- Links the rod of a servo cylinder to the pin of its upper joint, and turns about the rod's axis.
- Datum: the pin's axis, with distances toward the rod.
- On the 16 mm pin runs a needle bearing, 22 mm outside and 20 mm long, with a bronze washer of 26 × 1.5 mm on each side.
- Fork: slot 24 mm. When the eye leans its full 79°, the fork's ears reach 28 mm along it.
- Rod end: a thrust bearing of 15 × 28 mm at 32.5 mm, a 15 mm bush from 38 to 58 mm, and a second thrust bearing with its washers up to 67 mm. An M15 × 1 lock nut, 5 mm high, closes the stack with a tab washer whose inner tab is 4 mm wide. The room ends at 75 mm.
- Load: 11 kN push, 6.6 kN pull, reversing.
- 360 a year.

The bush and the nut fix a slim stem, and the pull has to pass through its thinnest place. That is the 13.4 mm relief beside the thread, partly cut by the keyway: 6,600 / 138 mm² = 48 N/mm². Groove and keyway multiply this, and it comes back with every reversal, so I use 42CrMo4.

Stem and ball end are turned in one piece. The stem is 14.96 mm, runs free in the bush and ends at 73.5 mm, inside the room. The push goes through the 36 mm shoulder, which covers the whole thrust bearing.

The flats that let the eye into the fork are 21.7 mm apart. With the washers sunk 0.5 mm on each side that makes 23.7 mm, so 0.3 mm is left in the slot. They run 30 mm toward the rod, 2 mm past where the ears reach at full lean.

The part in FreeCAD (millimetres):

```python
"""Upper eye. The pin's axis is x, through the origin; the rod lies toward -z."""

import math
import FreeCAD as App
import Part
from FreeCAD import Vector

LEG_L = 932  # pin to pin, parked on the rear buffer
STROKE, OVERTRAVEL = 270, 30  # working stroke, and the run-out at each end; more in all would bring the legs near a singular pose
TRAVEL = STROKE + 2 * OVERTRAVEL  # buffer to buffer
LEAD_IN = 0.5
TAB_PLAY = 0.2
NEEDLE = (16.03, 22, 20)  # HK1620
NEEDLE_SEAT = NEEDLE[1] - 0.02  # N6, which gives the drawn cup its size
EYE_RECESS = (26.1, 0.5)
EYE_D, EYE_W, EYE_FLAT_L = 36, 21.7, 30
FOOT_Z = 43
FOOT_T = 15
SPACER_T = 8
SIDE_L = 207
SIDE_Z = FOOT_Z + FOOT_T + SPACER_T
BLOCK_Z = SIDE_Z + SIDE_L
BLOCK_H = 33
BLOCK_SPIGOT = 5
KM2, MB2 = (15, 25, 5, 1), (15.1, 21, 28, 1, 4, 6, 11)  # lock nut: thread, outside, height, pitch; its tab washer: bore, face, over the tabs, thickness, a tab's width, inner tab from the axis, outer tabs
BARREL_Z = BLOCK_Z + BLOCK_H
BARREL_L = 560
CAP_Z = BARREL_Z + BARREL_L
CAP_SPIGOT = 13
REAR_BUFFER, FRONT_BUFFER = (25, 44, 45), (36.5, 46, 55)  # polyurethane, 95 Shore A; squeezed by 30% they take 75 and 55 J, at 11 and 6.6 kN
BUFFER_WASHER = (25, 44, 4)  # spreads the ball nut's blow over the rear buffer
NUT_L = 45
REAR_BUFFER_Z, FRONT_BUFFER_Z = BARREL_Z + BLOCK_SPIGOT, CAP_Z - CAP_SPIGOT - FRONT_BUFFER[2]
NUT_Z = REAR_BUFFER_Z + REAR_BUFFER[2] + BUFFER_WASHER[2]
PISTON_Z = NUT_Z + NUT_L
PISTON_SOCKET = 10
PISTON_L = FRONT_BUFFER_Z - TRAVEL - PISTON_Z
ROD_L = 463
ROD_THREAD_L = 28
ROD_Z = PISTON_Z + PISTON_L - PISTON_SOCKET - ROD_THREAD_L
ROD_TOP = ROD_Z + ROD_L  # still in the wiper when the rear buffer is squeezed
THRUST = (15, 28, 4)
THRUST_Z = 2.5
NECK_L = LEG_L - ROD_TOP - THRUST_Z - THRUST[2]
STEM_D, STEM_L, STEM_THREAD_L, STEM_RELIEF = 14.96, 41, 7.5, (13.4, 1.5)
X = Vector(1, 0, 0)


def broken(points):
    """An outline whose corners (a, b, size) are chamfered by that size."""
    out = []
    for k, p in enumerate(points):
        for q in (points[k - 1], points[(k + 1) % len(points)])[: 2 if len(p) > 2 else 1]:
            f = p[2] / math.dist(p[:2], q[:2]) if len(p) > 2 else 0
            out.append((p[0] + (q[0] - p[0]) * f, p[1] + (q[1] - p[1]) * f))
    return out


def round_eye(outside):
    """The round piece, from its outline as (diameter, z, chamfer), with a ball end on top."""
    r = EYE_D / 2
    points = broken([(0, outside[0][1])] + [(p[0] / 2, *p[1:]) for p in outside])
    outline = Part.makePolygon([Vector(0, 0, r)] + [Vector(x, 0, z) for x, z in points])
    a = math.radians(45)
    ball = Part.Arc(Vector(r, 0, 0), Vector(r * math.cos(a), 0, r * math.sin(a)), Vector(0, 0, r))
    section = Part.Face(Part.Wire(outline.Edges + [ball.toShape()]))
    return section.revolve(Vector(0, 0, 0), Vector(0, 0, 1), 360)


def cross_bore(shape, x, z, d):
    """A hole along x, with a lead-in where its pin or bearing enters."""
    shape = shape.cut(Part.makeCylinder(d / 2, 2 * x, Vector(-x, 0, z), X))
    return shape.cut(Part.makeCone(d / 2, d / 2 + LEAD_IN, LEAD_IN, Vector(x - LEAD_IN, 0, z), X))


def flats(shape, across, z0, z1):
    for x in (-across / 2 - 20, across / 2):
        shape = shape.cut(Part.makeBox(20, 80, z1 - z0, Vector(x, -40, z0)))
    return shape


def tab_way(washer, z0, z1):
    """The keyway for a washer's inner tab, on the +x side of a thread: open at z0, and of full width to z1."""
    wide, floor = washer[4], washer[5] - TAB_PLAY
    r = wide / 2
    sides = Part.makePolygon([Vector(floor, -r, z1), Vector(floor, -r, z0 - r),
                              Vector(floor, r, z0 - r), Vector(floor, r, z1)])
    end = Part.Arc(Vector(floor, r, z1), Vector(floor, 0, z1 + r), Vector(floor, -r, z1))
    keyway = Part.Face(Part.Wire(sides.Edges + [end.toShape()]))
    return keyway.extrude(X * wide)


STEM_THREAD_Z = -NECK_L - STEM_L + STEM_THREAD_L
STEM_TAB_WAY = (MB2, -NECK_L - STEM_L, STEM_THREAD_Z + 1)
UPPER_EYE_OUT = [(KM2[0], -NECK_L - STEM_L, 0.8), (KM2[0], STEM_THREAD_Z), (STEM_RELIEF[0], STEM_THREAD_Z), (STEM_RELIEF[0], STEM_THREAD_Z + STEM_RELIEF[1]),
                 (STEM_D, STEM_THREAD_Z + STEM_RELIEF[1]), (STEM_D, -NECK_L), (EYE_D, -NECK_L, 0.8), (EYE_D, 0)]


def bearing_seat(shape):
    """An eye's bore for the needle bearing, with a recess for a washer at each end."""
    d, depth = EYE_RECESS
    for x in (-EYE_W / 2, EYE_W / 2 - depth):
        shape = shape.cut(Part.makeCylinder(d / 2, depth, Vector(x, 0, 0), X))
    return cross_bore(shape, EYE_W / 2 - depth, 0, NEEDLE_SEAT)


eye = round_eye(UPPER_EYE_OUT)
eye = flats(eye, EYE_W, -EYE_FLAT_L, EYE_D)
eye = bearing_seat(eye)
eye = eye.cut(tab_way(*STEM_TAB_WAY))

result = eye
Part.show(result)
```
